- Finishes the front of a hand dial that locks a tilting head, and marks it so a coach can see how far it has been turned.
- Sits in a round recess, 37.4 mm across and 0.5 mm deep. The recess floor is painted silver, flat and solid beyond about 8 mm from its centre; a nut lies in the middle and should be hidden.
- Marks wanted every 20° over 240°, equally spaced about the vertical.
- Handled with sweaty fingers; must not peel or wear blank.
- Two in each product: 4,000 a year.

Ink would wear under fingers, so the marks are holes. On black self-adhesive PET the silver floor shows through them, and there is nothing to rub off.

A steel-rule die cuts disc and marks in one stroke, so each sits true to the other. The disc is 37 mm across, which leaves 0.2 mm all round in the recess. At 0.5 mm thick it lies flush, with no edge to catch a finger.

Thirteen 2 mm holes lie on a 15 mm radius, from −30° to 210°. That keeps them over the solid floor and leaves 2.5 mm of film to the edge. Neighbouring holes are 5.2 mm apart, so 3.2 mm of film stays between them and the die's rules have room. The middle stays uncut and covers the nut.

CAD program (build123d, mm):

```python
"""Dial face."""

import math
from build123d import *

DRAFT = 0.6
DIAL_FACE_D = 37
FILM_T = 0.5
TICK_D = 2
TICK_R = 15
TICKS = range(-30, 211, 20)


def polar(radius, angle, centre=(0, 0)):
    return (centre[0] + radius * math.cos(math.radians(angle)), centre[1] + radius * math.sin(math.radians(angle)))


def discs(d, points=((0, 0),), bore=0):
    with BuildSketch() as sketch:
        with Locations(*points):
            Circle(d / 2)
            if bore:
                Circle(bore / 2, mode=Mode.SUBTRACT)
    return sketch.sketch


def prisms(sketch, z0, z1, draft=DRAFT, edge=0):
    """The sketch carried from z0 to z1, narrowing by the draft, its far edge rounded."""
    solids, way = [], math.copysign(1, z1 - z0)
    for face in sketch.faces():
        solid = Solid.extrude(face, (0, 0, z1 - z0))
        if draft:
            solid = solid.draft([f for f in solid.faces() if abs(f.normal_at().Z) < 0.01], Plane((0, 0, 0), z_dir=(0, 0, way)), draft)
        if edge:
            solid = solid.fillet(edge, solid.faces().sort_by(Axis.Z)[-1 if way > 0 else 0].outer_wire().edges())
        solids.append(solid.moved(Pos(0, 0, z0)))
    return solids


def pocket(sketch, z0, z1, draft=DRAFT, edge=0):
    add(prisms(sketch, z0, z1, draft, edge), mode=Mode.SUBTRACT)


def pierce(sketch, z0, z1):
    pocket(sketch, z0, z1, 0)


DIAL_TICKS = [polar(TICK_R, a) for a in TICKS]

with BuildPart() as face:
    extrude(discs(DIAL_FACE_D), FILM_T)
    pierce(discs(TICK_D, DIAL_TICKS), 0, FILM_T)

result = face.part
```
